Between a drone and its camera gimbal sit four rubber buffers, and under them we need a carrier for the gimbal's connector ring. Work from the ring's centre.

The buffers are 10 mm in diameter, with M3 threads facing down at (±34, ±26). The ring hangs below your part: 52 mm in diameter, with three M3 threads on a 20 mm radius at 30, 150 and 270 degrees. Its screws are put in from above. Three 1.8 mm leads come down through the middle into the ring.

Camera and gimbal weigh up to 2 kg, and a hard landing is 3 g, so allow 60 N downward. It hangs in the open, in rain. We build 200 a year.

Everything bolts to one plane, so the carrier is a flat plate: 7075 aluminium, laser-cut 2 mm thick and anodised against rain.

The outline is 82 x 66 mm, which puts the centre of every buffer hole 7 mm from the edges, and the 7 mm corner radius keeps that margin constant. The buffer screws go in from below. Their heads clear the connector ring by about 14 mm, so a key reaches them with the ring in place.

All seven screw holes are 3.4 mm. A 24 mm hole in the middle passes the leads with room for their plugs and leaves 6 mm of metal to the ring's screw holes.

Two buffers on one side carry 30 N, 16.7 mm from the nearest ring screw. That is 0.5 N m on a section of about 63 x 2 mm, or 12 MPa. The plate stays stiff, and the rubber does the moving.

That rubber is in tension, and on its own it would be all that holds the camera: if its bonds tear, up to 2 kg falls. So a 1.5 mm stainless steel wire rope ties the carrier to the drone, with an eyelet under the head of one buffer screw and just enough slack for the rubber to move. With the rubber torn, that screw still clamps eyelet and plate to the buffer's threaded end. The plate needs no extra hole for it, and a 1 mm eyelet leaves an M3 x 6 screw 3 mm of thread in the buffer. The eyelet points outward, away from the ring. The drone's designer is asked for an M3 screw in the frame beside that buffer, to hold the rope's other eyelet. The camera doesn't fly without the rope.

CAD program (build123d, mm):

```python
"""Gimbal plate. The connector ring's centre is at (0, -238), and the ring hangs under z = 0."""

import math
from build123d import *

CLEAR = {2.2: 2.5, 3: 3.4, 4: 4.5, 5: 5.5}
GIMBAL_Y, GIMBAL_BUFFERS, GIMBAL_PLATE, GIMBAL_PLATE_T = -238, (68, 52), (82, 66), 2
GIMBAL_RING_SCREWS = 20
GIMBAL_WAY = 24
CUT = Mode.SUBTRACT


def polar(r, degrees):
    return r * math.cos(math.radians(degrees)), r * math.sin(math.radians(degrees))


def grid(x, y, centre=(0, 0)):
    return [(centre[0] + i * x / 2, centre[1] + j * y / 2) for i in (-1, 1) for j in (-1, 1)]


GIMBAL_HOLES = grid(*GIMBAL_BUFFERS, (0, GIMBAL_Y))  # one of these screws also holds the safety rope's eyelet, under its head
RING_HOLES = [(x, y + GIMBAL_Y) for x, y in (polar(GIMBAL_RING_SCREWS, a) for a in (30, 150, 270))]


def gimbal_plate_outline():
    with BuildSketch() as plate:
        with Locations((0, GIMBAL_Y)):
            RectangleRounded(*GIMBAL_PLATE, 7)
            Circle(GIMBAL_WAY / 2, mode=CUT)
        with Locations(*GIMBAL_HOLES, *RING_HOLES):
            Circle(CLEAR[3] / 2, mode=CUT)
    return plate.sketch


sketch = gimbal_plate_outline()
thickness = GIMBAL_PLATE_T

with BuildPart() as plate:
    extrude(sketch, amount=thickness)

result = plate.part
```
